Design the frame of a two-finger servo gripper. x runs forward from the wrist face, y to the left of the centre line.

- Wrist: two M3 screws at x 8, y ±6.
- Gears below: driven axis (26.5, 15), where a 9 mm servo hub passes through; idler on a clamped M3 screw at (26.5, −15). Their spacing sets the mesh.
- Guide pins, 3.94 mm, at (46, ±5.5).
- Servo above, on four 6 mm posts with M3 screws at x 21.5 and 31.5, y 1 and 50. The posts at y 1 locate it.
- The fingers' upper plates, 3 mm thick, lie in this part's own layer, and links run across both. Finger heels, 8.6 mm across, swing at 31 mm radius about both gear axes, from 2° inward to 65.5° outward of straight ahead.

A jam puts 6.4 N up or down at the tips, x 109. The servo gives 0.98 N m. Indoors; 10,000 a year.

The links run across both this plate and the fingers, so it must be as thick as they are: 3 mm. A flat blank does the whole job. It is stamped from 5052-H32, holes first, then the outline. The two far post holes are the exception: only 1.4 mm is left between each and the arm's long edge, under half the sheet's thickness, and cutting the outline past a pierced hole would bulge that strip towards the finger's heel. These two are drilled after the outline is cut.

An arm 16 mm wide reaches out to y 54 for the far posts. Its front edge is at x 34.5, and the open finger's heel comes back to 35.0, so they pass by 0.5 mm. The nose ends at x 50.5, short of the shut heels at 53.2.

Hole fits follow the job. The idler and the two posts beside the shaft set the mesh, so they get 3.1 mm; the far posts get 3.2 mm. The guide pivots are reamed to 4 mm, because play there reaches the jaws enlarged. An 11 mm bore clears the 9 mm hub all round.

At the wrist screws 13.6 mm of width remains. 6.4 N × 101 mm over 20.4 mm³ gives 32 MPa.

The model, in CadQuery:

```python
"""Claw plate."""

import cadquery as cq

M3_HOLE = 3.2
CLOSE_HOLE = 3.1  # for an M3 screw that also locates its piece
CLUSTER_BORE = 8
SHAFT_OFFSET = 10.5  # from the middle of the case
LUG_PITCH = (49, 10)
CLAW_SHEET = 3
SECTOR_AT = 26.5
MODULE = 2  # stub teeth, coarse enough to be blanked from the 3 mm sheet; they lie under the plate
FULL_TEETH = 15
CLAW_FILLET = 1.5  # inside corners of the blanks
SECTOR_SIDE = MODULE * FULL_TEETH / 2
GUIDE_AT = 46
GUIDE_SIDE = 5.5
PLATE_TAIL = (8, 10)  # long, half wide
PLATE_SHOULDER = 22
PLATE_NOSE = (50.5, 9.5)
PLATE_ARM_WIDTH = 16
PLATE_ARM_END = 54
PLATE_CORNER = 4
WINDOW_WIDTH = 8
WINDOW_END = 45
WINDOW_BORE = 11
PLATE_BORE_AT = 39.5
PLATE_SPARE = (14, 4)  # place, diameter
PLATE_SLOT = (16, 5)
PLATE_SLOT_SIDE = -6
FOOT_HOLES = (8, 6)  # along, to each side
PIVOT_HOLE = 4
LUG_HOLES = [(x * LUG_PITCH[0] / 2 - SHAFT_OFFSET, y * LUG_PITCH[1] / 2) for x in (-1, 1) for y in (-1, 1)]
POSTS = [(SECTOR_AT - y, SECTOR_SIDE - x) for x, y in LUG_HOLES]


def blank(*corners):
    """A sheet blank through (x, y, corner radius)."""
    body = cq.Workplane("XY").polyline([c[:2] for c in corners]).close().extrude(CLAW_SHEET)
    for x, y, radius in corners:
        body = body.edges(cq.selectors.NearestToPointSelector((x, y, CLAW_SHEET / 2))).fillet(radius)
    return body


(tail, tail_side), (nose, nose_side) = PLATE_TAIL, PLATE_NOSE
rear, front, r = SECTOR_AT - PLATE_ARM_WIDTH / 2, SECTOR_AT + PLATE_ARM_WIDTH / 2, PLATE_CORNER
plate = blank(
    (0, -tail_side, r / 2), (tail, -tail_side, r), (SECTOR_AT, -PLATE_SHOULDER, 2 * r), (nose, -nose_side, r), (nose, nose_side, r), (front, PLATE_SHOULDER, r / 2),
    (front, PLATE_ARM_END, r), (rear, PLATE_ARM_END, r), (rear, PLATE_SHOULDER, r / 2), (tail, tail_side, r), (0, tail_side, r / 2))

window = (
    cq.Workplane("XY")
    .center(SECTOR_AT, (SECTOR_SIDE + WINDOW_END) / 2)
    .rect(WINDOW_WIDTH, WINDOW_END - SECTOR_SIDE)
    .extrude(CLAW_SHEET)
    .edges("|Z")
    .fillet(CLAW_FILLET)
)

plate = (
    plate.cut(window)
    .faces(">Z")
    .workplane(origin=(0, 0, 0))
    .pushPoints([(SECTOR_AT, SECTOR_SIDE)])
    .hole(WINDOW_BORE)
    .pushPoints([(SECTOR_AT, PLATE_SLOT_SIDE)])
    .slot2D(*PLATE_SLOT)
    .cutThruAll()
    .pushPoints([(PLATE_BORE_AT, 0)])
    .hole(CLUSTER_BORE)
    .pushPoints([(PLATE_SPARE[0], 0)])
    .hole(PLATE_SPARE[1])
    .pushPoints(POSTS[:2] + [(FOOT_HOLES[0], side * FOOT_HOLES[1]) for side in (-1, 1)])
    .hole(M3_HOLE)
    .pushPoints(POSTS[2:] + [(SECTOR_AT, -SECTOR_SIDE)])  # the two posts beside the servo's shaft, and the idler: these set the mesh
    .hole(CLOSE_HOLE)
    .pushPoints([(GUIDE_AT, side * GUIDE_SIDE) for side in (-1, 1)])
    .hole(PIVOT_HOLE)
)

result = plate
```
